- Turning floor of a tabletop robot's upper body (32 N, and 1.6 N m forward), 45 degrees each way.
- Datum: top face of the thrust bearing it rests on, on the waist axis; x left, y back, z up. Bearing bore 50.
- Drive hub below: flange 36 x 34 x 4, corners R8, top at z = 0, M3 threads at (±12.5, ±8.5). It slides in two radial bearings, 18 apart, which keep it upright. Its 20 mm bore stays open from above, for the screws of the servo's horn.
- Two upright 15 mm square tubes at x = ±33, M4 cross bolts along y at z = 20.
- Chest front: M3 screws along y at x = ±48, z = 22, from behind; its bosses end at y = -10.5.
- Fixed ledge, z = -19 to -14, with two arc slots 10.8 wide at radius 47, running 50 degrees either side of -30 and 210 degrees from +x. Use it against over-turning and lifting.
- Cables: a 9 mm bundle at y = 45, plugs up to 16 x 8.
- Room: radius 55.5. 20 a year.

One PETG print joins all these neighbours, made upside down so that the bearing's seat is a top face. The base is a disc of radius 53, 5 mm thick. Under it a 49.7 mm spigot, 4 deep, centres in the bearing, and a recess in the spigot takes the hub's flange.

The tubes stand in sockets 26 mm deep. Each tube brings 0.8 N m, which presses about 0.8 / 0.017 = 47 N on a socket wall. The sockets widen outward into lugs for the chest screws, 21 mm deep, so that they meet the chest's bosses.

Two 10 mm posts reach down through the ledge's slots and stop the turn at about 50 degrees. They end 0.5 below the ledge, where a 16 mm washer on an M4 insert holds the body down without rubbing. Against the forward load the washers do little: it acts 1.6 / 32 = 50 mm ahead of the axis, outside the bearing's ball circle of radius 30, and the posts lie only 6.5 behind the front of that circle. The 1.6 - 32 x 0.03 = 0.64 N m left over passes through the flange's screws into the hub's two bearings, 0.64 / 0.018 = 36 N on each. Behind the bearing lies a 22 x 10 slot with a rounded lower rim for the plugs, and a grooved post beside it takes a cable tie. At 20 long, the slot's round ends would leave the corners of a square 16 x 8 plug no play; 22 gives them 0.5.

The part in CadQuery (millimetres):

```python
"""Waist platform. Its z = 152 is the brief's z = 0, the top face of the thrust bearing; x and y are the brief's."""

import cadquery as cq

SIDES = (1, -1)
PLAY = 0.2  # round the hub's flange in its recess
LEAD_IN = 0.6  # at the mouth of a pocket
THRUST_BORE = 50  # bore of the shaft washer
THRUST_H = 14  # height
THRUST_PLAY = 0.3  # of the platform's spigot in the shaft washer
CLEAR = {3: 3.4, 4: 4.5}
INSERT_LENGTH, INSERT_SEAT = 6, 5  # length and hole of an M4 heat-set insert
HOOK_GAP = 0.5
TIE_D = 13
TIE_W = 2.5
TIE_T = 1
WAIST_BUNDLE = 9  # diameter
HUB_BORE = 20
HUB_FLANGE = (36, 34, 8, 4)  # length, width, corner radius, thickness
HUB_HOLES = [(x, y) for x in (-12.5, 12.5) for y in (-8.5, 8.5)]
PLATFORM_Z, PLATFORM_T, PLATFORM_R = 152, 5, 53
THRUST_Z = PLATFORM_Z - THRUST_H
LEDGE_T = 5
POST_R = 47
POST_D = 10
POST_ANGLES = (-30, 210)  # ahead of the middle, to leave the back to the cables
WAIST_BUNDLE_Y, WAIST_WAY = 45, (22, 10)  # the waist's cables, and the slot that passes their plugs
TUBE = 15
TUBE_X = 33
TUBE_FOOT = PLATFORM_Z + PLATFORM_T
SOCKET_WALL, SOCKET_DEPTH = 3, 26
SOCKET_HALF = TUBE / 2 + SOCKET_WALL
FRAME_BOLT_Z = 172
CHEST_MOUNTS = [(hand * 48, 174) for hand in SIDES]  # chest front to frame
WELL_FLOOR = 4
WAIST_TIE_Z = 167
POST_END = THRUST_Z - LEDGE_T - HOOK_GAP


def level(z):
    return cq.Workplane("XY", origin=(0, 0, z))


def block(xs, ys, zs):
    """A box between two values each of x, y and z."""
    low, high = zip(*(sorted(span) for span in (xs, ys, zs)))
    size = [b - a for a, b in zip(low, high)]
    return cq.Workplane("XY", origin=low).box(*size, centered=False)


def about(half):
    return -half, half


def lead_in(width, length, corner, mouth, inward):
    """A funnel that chamfers the mouth of a rectangular pocket. inward is 1 or -1, the way along z into the pocket."""
    def outline(more, z):
        sketch = cq.Sketch().rect(width + 2 * more, length + 2 * more).vertices().fillet(corner + more).reset()
        return sketch.moved(cq.Location(cq.Vector(0, 0, z)))
    return (
        cq.Workplane("XY")
        .placeSketch(outline(0, mouth + inward * LEAD_IN), outline(LEAD_IN, mouth))
        .loft(ruled=True)
    )


def posts(d, height):
    return (
        level(POST_END)
        .polarArray(POST_R, POST_ANGLES[0], POST_ANGLES[1] - POST_ANGLES[0], 2)
        .circle(d / 2)
        .extrude(height)
    )


def flange_seat(z, depth):
    """The recess that takes a hub's flange from below."""
    length, width, corner = HUB_FLANGE[0] + 2 * PLAY, HUB_FLANGE[1] + 2 * PLAY, HUB_FLANGE[2] + PLAY
    seat = level(z - depth).rect(length, width).extrude(depth).edges("|Z").fillet(corner)
    return seat, lead_in(length, width, corner, z - depth, 1)


def tie_post(start, end):
    """A post along the waist's bundle, with a groove for the tie."""
    y = WAIST_BUNDLE_Y - (TIE_D - WAIST_BUNDLE) / 2
    groove = TIE_W + 1
    ring = (
        cq.Workplane("XY", origin=(0, y, WAIST_TIE_Z - groove / 2))
        .circle(TIE_D)
        .circle(TIE_D / 2)
        .extrude(groove)
    )
    return block(
        about(TIE_D / 2 + TIE_T),
        (y - TIE_D / 2 - TIE_T, y - WAIST_BUNDLE + TIE_D / 2),
        (start, end),
    ).cut(ring)


def cross_holes(points, size):
    """Clearance holes through the sockets from front to back."""
    return cq.Workplane("XZ").pushPoints(points).circle(CLEAR[size] / 2).extrude(SOCKET_HALF + 0.1, both=True)


top = TUBE_FOOT + SOCKET_DEPTH
spigot = (
    level(PLATFORM_Z - HUB_FLANGE[3])
    .circle((THRUST_BORE - THRUST_PLAY) / 2)
    .extrude(HUB_FLANGE[3])
    .faces("<Z")
    .edges()
    .chamfer(0.5)
)
platform = level(PLATFORM_Z).circle(PLATFORM_R).extrude(PLATFORM_T).union(spigot)
for tool in flange_seat(PLATFORM_Z, HUB_FLANGE[3]):
    platform = platform.cut(tool)

for hand in SIDES:  # sockets, with lugs for the chest front
    platform = platform.union(
        block((hand * (TUBE_X - SOCKET_HALF), hand * (PLATFORM_R - 0.5)), about(SOCKET_HALF), (TUBE_FOOT, top))
    )

# the seats of the spine tubes
half = TUBE / 2 + 0.15
for x in about(TUBE_X):
    platform = platform.cut(block((x - half, x + half), about(half), (TUBE_FOOT, top)))
    platform = platform.cut(lead_in(2 * half, 2 * half, 0.2, top, -1).translate((x, 0, 0)))

platform = platform.union(posts(POST_D, PLATFORM_Z - POST_END))
platform = platform.cut(posts(INSERT_SEAT, INSERT_LENGTH + 4))
platform = platform.cut(level(PLATFORM_Z).circle(HUB_BORE / 2).extrude(PLATFORM_T))

way_y = WAIST_BUNDLE_Y + (WAIST_WAY[1] - WAIST_BUNDLE) / 2
platform = platform.cut(level(PLATFORM_Z).center(0, way_y).slot2D(*WAIST_WAY).extrude(PLATFORM_T))
platform = platform.edges(
    cq.selectors.BoxSelector(
        (-WAIST_WAY[0] / 2 - 0.5, way_y - WAIST_WAY[1] / 2 - 0.5, PLATFORM_Z - 0.1),
        (WAIST_WAY[0] / 2 + 0.5, way_y + WAIST_WAY[1] / 2 + 0.5, PLATFORM_Z + 0.1),
        boundingbox=True,
    )
).fillet(1.5)
platform = platform.union(tie_post(TUBE_FOOT, WAIST_TIE_Z + 5))

platform = platform.cut(level(PLATFORM_Z).pushPoints(HUB_HOLES).circle(CLEAR[3] / 2).extrude(WELL_FLOOR + 0.1))
platform = platform.cut(level(PLATFORM_Z + WELL_FLOOR).pushPoints(HUB_HOLES).circle(6.2 / 2).extrude(2))
platform = platform.cut(cross_holes([(x, FRAME_BOLT_Z) for x in about(TUBE_X)], 4))
platform = platform.cut(cross_holes(CHEST_MOUNTS, 3))

result = platform
```
